- Keeps a flat 35 g lithium cell in its well, under the middle of a small robot. Only someone with a tool may open it.
- Datum: centre of the well's mouth, z up, mm.
- Well: mouth 35 × 53 (x by y), facing down.
- Two bosses, 4.4 across, end flush with the mouth at (−20.5, −8) and (20.5, 8). They take 2 mm tapping screws up to 5 deep.
- Cell: underside at z 1.5. A soft pad, 25 × 40 and 2 thick, is squeezed to 1.5 between cell and cover.
- Servos and leads below leave 3.5 of room under the mouth.
- Beside the well, three round bosses, 4.6 across, hang down past the cover at (21.6, 0), (−22, −27.5) and (−22, 27.5).
- Load: the pad's light pressure and the cell's weight.
- 3,000 pieces a year.

Little force acts here, so a thin ABS plate is enough: 1.6 thick, moulded with a flat parting. It laps the well's mouth by 1.4 all round, which leaves 0.4 to the nearest hanging boss, and two rounded lugs reach out to the screw bosses. With a 1.6 high screw head below it, it takes 3.2 of the 3.5 available.

A low rim on top enters the well with 0.2 play a side and locates the cover before the screws go in. It is 1.2 high, so it stays 0.3 clear of the cell and only the soft pad presses on it. Its edge is chamfered to lead it in.

The two screws are 6 long, which leaves 4.4 in the bosses. They stand diagonally, and the plate matches itself after half a turn, so the cover cannot be fitted the wrong way round.

CAD program (FreeCAD, mm):

```python
"""Battery cover. Closes the cell's well from below; once the base with the servos is off and the cover's two screws are out, the cell drops into the hand."""

import math
import FreeCAD as App
import Part
from FreeCAD import Vector

SIDES = (-1, 1)  # left, right
FIT = 0.2  # a side, between rim and well
LEAD_IN = 0.4  # chamfer on the rim
DRAFT = 1  # degrees; for the plate's edge
RIB_T = 1.2
CLEAR_D = 2.4
CELL_L = 52
CELL_W = 34
POCKET_L = CELL_L + 1
POCKET_W = CELL_W + 1
COVER_T, COVER_LAP, COVER_RIM, COVER_LUG_D = 1.6, 1.4, 1.2, 5.5
COVER_SCREWS = [(s * 20.5, s * 8) for s in SIDES]  # the cover fits either way round
UP = Vector(0, 0, 1)


def rounded_rectangle(width, length, radius, z=0):
    """A wire centred on the Z axis, at height z."""
    x, y = width / 2, length / 2
    cx, cy = x - radius, y - radius
    return Part.Wire([
        Part.makeLine(Vector(x, -cy, z), Vector(x, cy, z)),
        Part.makeCircle(radius, Vector(cx, cy, z), UP, 0, 90),
        Part.makeLine(Vector(cx, y, z), Vector(-cx, y, z)),
        Part.makeCircle(radius, Vector(-cx, cy, z), UP, 90, 180),
        Part.makeLine(Vector(-x, cy, z), Vector(-x, -cy, z)),
        Part.makeCircle(radius, Vector(-cx, -cy, z), UP, 180, 270),
        Part.makeLine(Vector(-cx, -y, z), Vector(cx, -y, z)),
        Part.makeCircle(radius, Vector(cx, -cy, z), UP, 270, 360),
    ])


def slot(x, y, spacing, radius, z=0):
    """A wire along X, centred on (x, y), at height z; spacing is between the centres of its ends."""
    left, right = x - spacing / 2, x + spacing / 2
    return Part.Wire([
        Part.makeLine(Vector(left, y - radius, z), Vector(right, y - radius, z)),
        Part.makeCircle(radius, Vector(right, y, z), UP, -90, 90),
        Part.makeLine(Vector(right, y + radius, z), Vector(left, y + radius, z)),
        Part.makeCircle(radius, Vector(left, y, z), UP, 90, 270),
    ])


# the plate is true to size at its top and narrows towards the bottom
inset = COVER_T * math.tan(math.radians(DRAFT))
width, length = POCKET_W + 2 * COVER_LAP, POCKET_L + 2 * COVER_LAP
plate = Part.makeLoft([
    rounded_rectangle(width - 2 * inset, length - 2 * inset, 2 - inset, -COVER_T),
    rounded_rectangle(width, length, 2),
], True, True)
lugs = [
    Part.makeLoft([
        slot(x - math.copysign(1, x), y, 2, COVER_LUG_D / 2 - inset, -COVER_T),
        slot(x - math.copysign(1, x), y, 2, COVER_LUG_D / 2),
    ], True, True)
    for x, y in COVER_SCREWS
]
cover = plate.multiFuse(lugs).removeSplitter()
for x, y in COVER_SCREWS:
    cover = cover.cut(Part.makeCylinder(CLEAR_D / 2, COVER_T + 2, Vector(x, y, -COVER_T - 1)))

# a rim that locates it in the well
rim = Part.Face(rounded_rectangle(POCKET_W - 2 * FIT, POCKET_L - 2 * FIT, 2)).extrude(Vector(0, 0, COVER_RIM))
rim = rim.makeChamfer(LEAD_IN, [e for e in rim.Edges if e.CenterOfMass.z > COVER_RIM - 0.01])
inside = rounded_rectangle(POCKET_W - 2 * (FIT + RIB_T), POCKET_L - 2 * (FIT + RIB_T), 2 - RIB_T)
rim = rim.cut(Part.Face(inside).extrude(Vector(0, 0, COVER_RIM)))

result = cover.fuse(rim).removeSplitter()
Part.show(result)
```
